The right front corner of a toy vehicle's deck needs a cover that also holds a lamp.

- Datum: a 4.9 mm hole in the deck's top face, 7.8 mm deep, counterbored 6.1 x 0.8 mm.
- A snap pin of 4.8 mm comes in from outboard, 5.9 mm behind the datum and 4.1 mm up, with its collar's middle 4 mm outboard.
- The lamp has a round hub of 8 mm on a cross axle (4.8 mm over the tips, arms 1.8 mm). Its foot's centre is 0.5 mm forward, 9.6 mm inboard and 5 mm up. Its axis leans 35 degrees forward, and the axle reaches 3.6 mm below the foot. A tooth about 8 mm wide runs back from the hub, to 21.5 mm from its axis. Its underside is level with the foot, so it rises 35 degrees toward the tail.
- Neighbours begin 12 mm behind, 4.0 mm outboard and 23.5 mm inboard.
- In front the deck ends 3.7 mm from the datum. Beyond it a beam crosses under the cover: its top edge lies 21.5 mm forward and 3.4 mm below the deck's top face, and from there it falls 37 degrees forward and 53 degrees backward.
- One more open pin hole near the front, for the builder.
- Loads are light touches; it is fitted by hand. 20,000 a year.

The cover is a 1.5 mm ABS skin, curved from front to back, with its fixings underneath. A split peg on a post goes into the deck. Its ribs measure 5.0 mm in the 4.9 mm hole, so it grips without a separate pin. The side pin fits a lug 5.9 mm behind and keeps the cover from turning on its peg. A second lug near the front has the open hole. A pin in it would reach 10.4 mm outboard of the datum, and a panel begins 5 mm outboard there, so the builder can use this hole only with that panel off.

The lamp decides the tool. A cross hole that leans 35 degrees would normally need a slanted slide. Here the hole is only 3.6 mm deep, so I widen two of its arms to 2.7 mm, and the two halves of the mould can meet inside it. The other two arms still grip the axle.

A slanted pad under the skin holds the hole, and the hub sits sunk in a recess with 0.3 mm round it. The recess runs on behind the hub, to let the tooth out. One slide remains, for the two side holes.

The model, in CadQuery:

```python
"""Shoulder right."""

import cadquery as cq
from math import cos, radians, sin, tan

M = 8
THICK, WIDE = 7.8, 7.4  # a beam along its holes, and across them
FACE, END = THICK / 2, WIDE / 2
HOLE, SOCKET, RECESS = 4.9, 4.82, 6.1  # pin hole at its waist, side-cored hole at its far end, counterbore
SEAT = 3.1  # from the middle of a hole to the floor of its counterbore
RIBS = 5  # over the friction ribs, which stand on the springy halves of pins and pegs
AXLE, ARM, GRIP = 4.8, 1.8, 0.1  # over the tips, arm, and how tight a cross hole is
WALL, MARK = 1.5, 0.4  # skin of the panels, and the depth of its dimples and seams
DRAFT = 0.7  # on beams, frames and cores
SLOPE = tan(radians(DRAFT))
DECK = 64
SIDE_Y = 52
WING_X = 32
WING_HALF = 46
SHOULDER_FORM = (42, 4, 8.1)  # radius, crest, top
SHOULDER_AT, LAMP_AT, LAMP_TILT = (-24, 44), (-0.5, -9.6, 5), 35  # the lamp's seat on the shoulder, and its lean forward
LAMP_R = 4
LAMP_SOCKET = 3.6


def turned(*profile):
    """A solid of revolution about Z, from (radius, z) corners."""
    return cq.Workplane("XZ").polyline(profile).close().revolve(360, (0, 0, 0), (0, 1, 0))


def socket(hole, reach=FACE + 0.1):
    """A pin hole that one side core forms, with its mouth toward +Y; a pin's lips catch behind its far end."""
    mouth = SOCKET / 2 + 2 * SEAT * SLOPE
    profile = [(0, -SEAT - 0.3), (SOCKET / 2, -SEAT - 0.3), (mouth, SEAT), (RECESS / 2 - 0.02, SEAT), (RECESS / 2 + (reach - FACE) * SLOPE, reach), (0, reach)]
    return cq.Workplane("XY", origin=hole).polyline(profile).close().revolve(360, (0, 0, 0), (0, 1, 0))


def peg(stand):
    """A split peg that points down from z = 0 into a pin hole, on a post that is stand high. Each half has a rib, and springs in by 0.05 along X."""
    rib, root = RIBS / 2, HOLE / 2 - 0.02
    ribs = turned((2, -6.3), (2.2, -6.3), (rib, -5.4), (rib, 0), (2, 0)).intersect(cq.Workplane("XY").box(M, 2, 2 * M))
    post = turned((1.45, -6.5), (2.2, -6.5), (root - 0.07, -6.1), (root, 0), (3.2, 0), (3.2 + stand * SLOPE, stand), (1.45 - (stand + 6.5) * SLOPE, stand))
    low = 0.5 + 6.7 * SLOPE
    slit = (
        cq.Workplane("XZ")
        .polyline([(-0.5, 0), (-low, -6.7), (low, -6.7), (0.5, 0)])
        .close()
        .extrude(M / 2, both=True)
    )
    return ribs.union(post).cut(slit)


def lug(back, front, top):
    """A round-bottomed lug for a hole along Y; it reaches up to top."""
    return (
        cq.Workplane("YX", origin=(0, (back + front) / 2, top))
        .rect(front - back + 2 * top * SLOPE, WIDE + 2 * top * SLOPE)
        .extrude(END + top, taper=DRAFT)
        .faces("<Z")
        .edges("|Y")
        .fillet(END - 0.2)
    )


def crown(form, depth=0):
    """All that lies under a panel's outer face, or under a face so far below it."""
    radius, crest, top = form
    return cq.Workplane("XZ", origin=(crest, 0, top - radius)).circle(radius - depth).extrude(60, both=True)


def panel(form, outline, dimples=(), dimple=2.1):
    """A curved skin with its dimples."""
    skin = (
        cq.Workplane("XY")
        .polyline(outline)
        .close()
        .extrude(60, both=True)
        .intersect(crown(form))
        .cut(crown(form, WALL))
    )
    marks = cq.Workplane("XY").pushPoints(dimples).circle(dimple).extrude(40).cut(crown(form, MARK))
    # the dimple may lie below z = 0 where the skin curves down
    marks = cq.Workplane("XY").pushPoints(dimples).circle(dimple).extrude(40, both=True).cut(crown(form, MARK)) if not marks.vals() else marks
    return skin.cut(marks)


def wing_eye():
    """Where the eye outboard of the cover that the snap pin comes from lies, in the vehicle's coordinates: x toward the tail, y to the right, z up."""
    return WING_X - WING_HALF - M / 2 - 0.1, SIDE_Y, DECK + M


def lamp_seat():
    """On the shoulder; Z is the axis of the lamp's hub."""
    tilt = radians(LAMP_TILT)
    return cq.Workplane(cq.Plane(LAMP_AT, (cos(tilt), 0, sin(tilt)), (-sin(tilt), 0, cos(tilt))))


def lamp_socket():
    """The sunk seat of the lamp's hub and tooth, and the slanted cross hole under it.

    The hole's side arms are wide enough for the halves of the mould to meet in them; the other two grip the axle."""
    wide = 2 * LAMP_R + 0.6
    floor = lamp_seat().center(M / 2, 0).slot2D(M + wide, wide).extrude(M, taper=-DRAFT)
    grips = lamp_seat().rect(AXLE - GRIP, ARM - GRIP).extrude(-LAMP_SOCKET)
    sides = lamp_seat().rect(LAMP_SOCKET * tan(radians(LAMP_TILT)) + 0.2, AXLE - GRIP).extrude(-LAMP_SOCKET)
    return floor.union(grips.union(sides))


def lamp_boss():
    """The slanted pad under the shoulder that holds the seat."""
    wide = 2 * (LAMP_R + 1.4)
    above = lamp_seat().workplane(offset=-LAMP_SOCKET).rect(60, 60).extrude(40)
    return (
        cq.Workplane("XY", origin=(LAMP_AT[0], LAMP_AT[1], 0.1))
        .slot2D(5 + wide, wide)
        .extrude(2 * M, taper=-DRAFT)
        .intersect(above)
    )


def shoulder_holes():
    """The rear hole, which takes the snap pin from outboard, and the open front hole."""
    x, y, z = wing_eye()
    return [(x - SHOULDER_AT[0], y - M - SHOULDER_AT[1], z - DECK - FACE), (-17, -1.5, -2.1)]


def make_shoulder_right():
    """Its origin is the root of its peg, on the deck."""
    outline = [(-23.5, -21), (-20.5, -23), (3, -21.6), (10.6, -15), (10.6, 3.6), (3.3, 3.5), (-21.5, 2.6), (-21.5, -8), (-23.5, -8.5)]
    posts = peg(9).union(lamp_boss())
    for hole in shoulder_holes():
        posts = posts.union(lug(-SEAT, END - 0.3, 6).translate(hole))
    # posts and lugs end inside the panel's skin
    posts = posts.intersect(crown(SHOULDER_FORM, 0.5))
    shoulder = panel(SHOULDER_FORM, outline, dimples=[(-17, -9.5)]).union(posts).cut(lamp_socket())
    for hole in shoulder_holes():
        shoulder = shoulder.cut(socket(hole, M))
    return shoulder


result = make_shoulder_right()
```
